A service robot backs up to its wall dock several times a day and takes 10 A through two contacts, one above the other. Design the contact on the robot's side; 400 a year are needed.
1. The dock's contact is flat and fixed. The robot may arrive up to 10 degrees askew to either side, and must still touch on a smooth face, not on an edge.
2. The part sits on a plastic plate, 93 mm wide where it is gripped and 14 mm thick, which is shaped to back it. There is an M3 thread in each side of the plate, 8 mm in from its face.
3. The opening round the plate is 98 mm wide, in a 3 mm cover whose back lies 4 mm behind the plate's face there. In the dock the plate yields inward by up to 5 mm.
4. The two contacts are centred 52 mm apart, with at least 20 mm between them.
5. A ring terminal goes under one of the screws.
6. Guests can touch it, and it must not tarnish.

A flat face would meet a skewed dock with its corner. So the face is an arc that turns by 12 degrees each way, at an inside radius of about 199 mm, with a 4 mm flat at each end. Up to 12 degrees the dock's plate lies tangent to it.

I cut it from 1.5 mm brass, bend two legs and roll the face. Brass bends well at an inside radius of one thickness, and nickel plating keeps the face bright. The section of 26 × 1.5 mm is 39 mm², so 10 A is only 0.26 A/mm² and heat plays no part.

The legs grip the plate's sides, and a 3.4 mm hole in each takes the screw. Fixing it from the sides keeps screw heads off the contact face. Over the legs it measures 96 mm, 1 mm clear of the opening on each side. The screw heads are 1.65 mm high, more than that gap, but they begin 5.15 mm behind the plate's face and so sit behind the cover. At 26 mm high it leaves 26 mm to its neighbour.

The strip stands proud of the plate, where guests can reach it, and a sharp sheet edge could cut a finger. So I have the blank tumbled until every edge is rounded to at least 0.3 mm, before it is bent and plated. The model shows this along the strip's upper and lower edges.

The model, in CadQuery:

```python
"""Charging strip."""

import math
import cadquery as cq

DOCK_W = 96
DOCK_T = 14
CONTACT_H = 26
CONTACT_T = 1.5
CONTACT_BOW = 12
CONTACT_SCREW_Y = -8
EDGE_R = 0.3  # the least that tumbling must give
CLEAR = {3: 3.4, 4: 4.5, 5: 5.5, 6: 6.6, 8: 9}  # clearance hole for each thread size


def sin(angle):
    return math.sin(math.radians(angle))


def cos(angle):
    return math.cos(math.radians(angle))


def contact_section(grow):
    """The room inside a charging strip, grown by so much; y points outward from the flat face of the plastic plate."""
    half, flat = DOCK_W / 2 - CONTACT_T, 4
    bow = (half - flat * cos(CONTACT_BOW) - CONTACT_T * (1 - sin(CONTACT_BOW))) / sin(CONTACT_BOW)
    corner = CONTACT_T + grow
    dx, dy = corner * (1 - sin(CONTACT_BOW)), corner * cos(CONTACT_BOW)
    return (
        cq.Workplane("XY", origin=(0, 0, -CONTACT_H / 2))
        .moveTo(half + grow, 1 - DOCK_T)
        .lineTo(half + grow, -1)
        .tangentArcPoint((-dx, dy))
        .polarLine(flat, 180 - CONTACT_BOW)
        .tangentArcPoint((-2 * (bow + grow) * sin(CONTACT_BOW), 0))
        .polarLine(flat, 180 + CONTACT_BOW)
        .tangentArcPoint((-dx, -dy))
        .lineTo(-half - grow, 1 - DOCK_T)
        .close()
    )


strip = contact_section(CONTACT_T).extrude(CONTACT_H).cut(contact_section(0).extrude(CONTACT_H))
strip = strip.cut(
    cq.Workplane("YZ").center(CONTACT_SCREW_Y, 0).circle(CLEAR[3] / 2).extrude(DOCK_W, both=True)
)
strip = strip.faces("|Z").edges().fillet(EDGE_R)  # guests can touch the upper and lower edges

result = strip
```
